A 400 l plastic water tank leans on a thin sheet wall, and the wall needs backing so that it doesn't bulge.

Two upright posts of 31.75 mm square steel tube stand behind the wall, with 978 mm between their inner faces. Take one of these faces as datum. The sheet lies flat against the posts' front, and the backing has to touch it in the same plane. There is one backing member at 600 mm and one at 1,160 mm above the ground.

The lower one carries the most: 2.4 kN of water pressure, spread along its length. Posts and backing form one frame, galvanised when complete, in a wet machine. Eighty a year, two in each.

Using the posts' own section solves the alignment: 31.75 mm square tube between them lies flush at the front, so the sheet bears on posts and rail together.

The wall is 2.5 mm. Taken as simply supported over 978 mm, 2.4 kN gives 293 N·m, which is 118 MPa against the 235 that S235 bears. It bows by 3.5 mm at most, and less with welded ends.

Each rail is sawn square at 978 mm and welded between the posts, which close its ends. It therefore needs openings for the zinc bath: two 10.5 mm holes in the underside, 45 mm from each end. Facing down, they also let water out in service. Both heights use the same piece, so one saw stop and one drilling jig serve all 80.

CAD program (CadQuery, mm):

```python
"""Bulkhead rail."""

import cadquery as cq

S32 = 31.75
VENT, VENT_IN = 10.5, 45  # galvanising vents and their distance from a tube's ends
FRAME_Y = 489

wall = 2.5
r = 1.5 * wall
length = 2 * FRAME_Y
stations = (VENT_IN, length - VENT_IN)

bore = (
    cq.Workplane("YZ")
    .rect(S32 - 2 * wall, S32 - 2 * wall)
    .extrude(length)
    .edges("|X")
    .fillet(r - wall)
)
vents = (
    cq.Workplane("XY", origin=(0, 0, -S32 / 2))
    .pushPoints([(x, 0) for x in stations])
    .circle(VENT / 2)
    .extrude(wall + 0.5)
)

result = (
    cq.Workplane("YZ")
    .rect(S32, S32)
    .extrude(length)
    .edges("|X")
    .fillet(r)
    .cut(bore)
    .cut(vents)
)
```
